Visitors will pull the feelers of this display spider. We need the core that carries a feeler's soft covering and gives way before the small gearbox behind it suffers.

- Datum: the axis of the shaft that swings the feeler. The core starts on the outside of a 20 mm collar on that shaft and is permanently fixed there.
- The feeler runs straight for 95 mm from the axis, then bends by 37° and runs on for 290 mm to its soft tip.
- The covering is 28 mm across at its thinnest short of the tip. The core must not be felt at the tip.
- The drive gives about 4.7 N m at the shaft in mid-travel. The core should hold that, but bend for good somewhere between 5 and 10 N m, and let itself be bent back by hand.
- 24 a year.

The core is meant to be the weak link, so I want a soft steel and a size that yields just above what the drive gives in mid-travel. A 6 mm round rod in mild steel S235 has a section modulus of 21.2 mm³. It starts to yield at 21.2 × 235 = 5.0 N m and is fully plastic at about 8.5 N m. Pulled at its far end, 322 mm from the collar, it begins to give at about 15 N. Mild steel can then be straightened by hand.

But 235 MPa is the least at which S235 yields, and this rod mustn't be too strong either. Cold-drawn rod can yield at 355 MPa or more. It would then be fully plastic only at about 12.8 N m, past the limit of 10 N m. So the rod must be bought annealed, and a straight sample of each batch clamped and loaded 322 mm from the clamp: it must spring back from 15.5 N (5 N m) and fold before 31 N (10 N m).

The rod is cut to length and bent once, by 37° at a 9 mm centreline radius. The straights are 82 mm and 247 mm, so that the corner falls 95 mm from the shaft's axis. It stops 40 mm short of the tip, which leaves only soft covering there. Everywhere else it has at least 11 mm of covering round it.

The model, in FreeCAD:

```python
"""Palp wire. Soft rod: pulled by hand, it bends before the small gearbox is harmed, and is bent back.

The origin is the rod's start on the collar, 10 mm from the shaft's axis; X runs along the first straight.
"""

import math
import FreeCAD as App
import Part
from FreeCAD import Vector

TIP_COVER = 40  # sponge beyond the end of the steel
PALP_SHAPE = ((95, -52), (290, -89))
COLLAR_D = 20
WIRE = 6
PALP_WIRE_BEND = 9


def sin(degrees):
    return math.sin(math.radians(degrees))


def cos(degrees):
    return math.cos(math.radians(degrees))


def tan(degrees):
    return math.tan(math.radians(degrees))


PALP_MITRE = (PALP_SHAPE[0][1] - PALP_SHAPE[1][1]) / 2


def wire_path(start, heading, steps):
    """In the plane, from a start and a heading: a length is a straight, (angle, radius) a bend to the left, or below zero to the right."""
    at = Vector(*start)
    edges = []
    for step in steps:
        if isinstance(step, tuple):
            angle, radius = step
            side = math.copysign(radius, angle)
            centre = at + Vector(-sin(heading), cos(heading), 0) * side
            middle, end = [centre + Vector(sin(heading + a), -cos(heading + a), 0) * side for a in (angle / 2, angle)]
            edges.append(Part.Arc(at, middle, end).toShape())
            heading += angle
        else:
            end = at + Vector(cos(heading), sin(heading), 0) * step
            edges.append(Part.LineSegment(at, end).toShape())
        at = end
    return Part.Wire(edges)


PALP_TANGENT = PALP_WIRE_BEND * tan(PALP_MITRE)
PALP_COURSE = ((0, 0, 0), 0, [PALP_SHAPE[0][0] - COLLAR_D / 2 - PALP_TANGENT, (2 * PALP_MITRE, PALP_WIRE_BEND), PALP_SHAPE[1][0] - TIP_COVER - PALP_TANGENT])
path = wire_path(*PALP_COURSE)

profile = Part.Wire(Part.makeCircle(WIRE / 2, Vector(0, 0, 0), Vector(1, 0, 0)))
rod = path.makePipeShell([profile], True, False)

result = rod
Part.show(result)
```
